Design the left post of the door frame on a foam-insulated incubator cabinet. It takes the door's gasket and the latch's strike. x runs from the centre line, y back from the frame's face, z up from the base plate's underside.
- Door opening: edge at x 321. Sill and head rail (top at z 1530) end there with returns 21 mm deep.
- Side panel: inner face at x 374, with a 1 mm inside bend at z 0 to 1.
- Base plate (z 0 to 3) and deck (z 1488 to 1490): both start at y 1 and are cut away to y 22 where the post's returns pass.
- An insulating strip lies against the frame's rear edge at y 21.
- Gasket: touches a band 7 mm wide at x 330, with 20 N per metre. Its top and bottom runs, at z 1431 and 49, cross from the post to the head rail and sill.
- Strike: 19 x 54 mm, centred at x 354.5, z 731. Two M4 screws, 33 mm apart vertically, enter a tapped bar behind the face. Pull: about 41 N.
- Condensate may wet it.
- The brake folds up to 1,530 mm.
- 200 a year; neighbours are stainless 304.

Gasket and strike both need a flat face, and both neighbours at the sides need something to be welded to. A channel gives all three. It is laser-cut and folded from 1 mm stainless 304, which welds to the rest of the frame and stands condensate.

The face is 53 mm wide and fills the space from the opening to the side panel. Its bends take 2 mm at each edge, so it is flat from x 323 to 372. The gasket's band, 326.5 to 333.5, and the strike, 345 to 364, lie wholly on the flat. The gasket's top and bottom runs cross the joint at x 321, where the bends of post and rail leave a groove 4 mm wide and 2 mm deep. It must be filled and ground flush after welding, or the door leaks there.

Both returns are 21 mm deep. The inner one laps the sill's and head rail's ends and meets the insulating strip; the outer one laps the side panel.

The post starts at z 1, above the bend in the panel's foot, and ends level with the head rail. At 1,529 mm it just fits the brake.

Two 4.5 mm holes let the strike's screws through. Threads in 1 mm sheet would have under two turns, so the bar behind holds them.

The part in build123d (millimetres):

```python
"""Left jamb. Heights count from the floor, 140 mm below the base plate's underside; x is negative on this side."""

from build123d import *

T = 1  # the usual folded sheet; inside radii are one thickness
WIDTH = 750
BASE_Z = 140
MID_Z = 880
JAMB, REBATE = 54, 21
OPEN_W, OPEN_H = WIDTH - 2 * JAMB, 1370
HEAD_H, SILL_H = 105, MID_Z - OPEN_H / 2 - BASE_Z
DOOR_W = 690
HINGE_X = 363
HINGE_Z = (-520, 520)
BASE_SCREWS = 110
LATCH_Z = 882
LATCH_PLATE_T = 2
STRIKE_Y = -11
STRIKE_SCREWS = 33
POCKET = 15
STRIKE_X = -DOOR_W / 2 - LATCH_PLATE_T - POCKET / 2
JAMB_HOLES = {-1: [(STRIKE_X, LATCH_Z + STRIKE_Y + u * STRIKE_SCREWS / 2, 4.5) for u in (-1, 1)],
              1: [(HINGE_X, MID_Z + z + u * BASE_SCREWS / 2, 5.5) for z in HINGE_Z for u in (-1, 1)]}


def folded(*corners, t=T):
    """Section of folded sheet. The metal lies left of the line through the corners."""
    points = [Vector(c) for c in corners]
    ways = [(b - a).normalized() for a, b in zip(points, points[1:])]
    lefts = [Vector(-w.Y, w.X) * t for w in ways]
    others = [p + a + b for p, a, b in zip(points, [Vector()] + lefts, lefts + [Vector()])]
    radii = [2 * t if a.cross(b).Z > 0 else t for a, b in zip(ways, ways[1:])]
    with BuildSketch() as section:
        Polygon(*points, *others[::-1], align=None)
        for corner, radius in zip(points[1:-1] + others[1:-1], radii + [3 * t - r for r in radii]):
            fillet(near(section, corner), radius)
    return section.sketch


def near(sketch, *points):
    """The corners of a sketch nearest to the points."""
    return [sketch.vertices().sort_by_distance(Vector(p))[0] for p in points]


def channel(width, height, t=T):
    return folded((-width / 2, height), (-width / 2, 0), (width / 2, 0), (width / 2, height), t=t)


def circles(holes, d=None):
    """Round holes from (x, y, diameter), or from (x, y) and one diameter."""
    with BuildSketch() as sketch:
        for hole in holes:
            with Locations(hole[:2]):
                Circle((d or hole[2]) / 2)
    return sketch.sketch


hand = -1

with BuildPart() as post:
    with BuildSketch(Plane((hand * (OPEN_W + JAMB - T) / 2, 0, BASE_Z + T))):
        add(channel(JAMB - T, REBATE))
    extrude(amount=SILL_H + OPEN_H + HEAD_H - T)
    with BuildSketch(Plane.XZ):
        add(circles(JAMB_HOLES[hand]))
    extrude(amount=-T, mode=Mode.SUBTRACT)

result = post.part
```
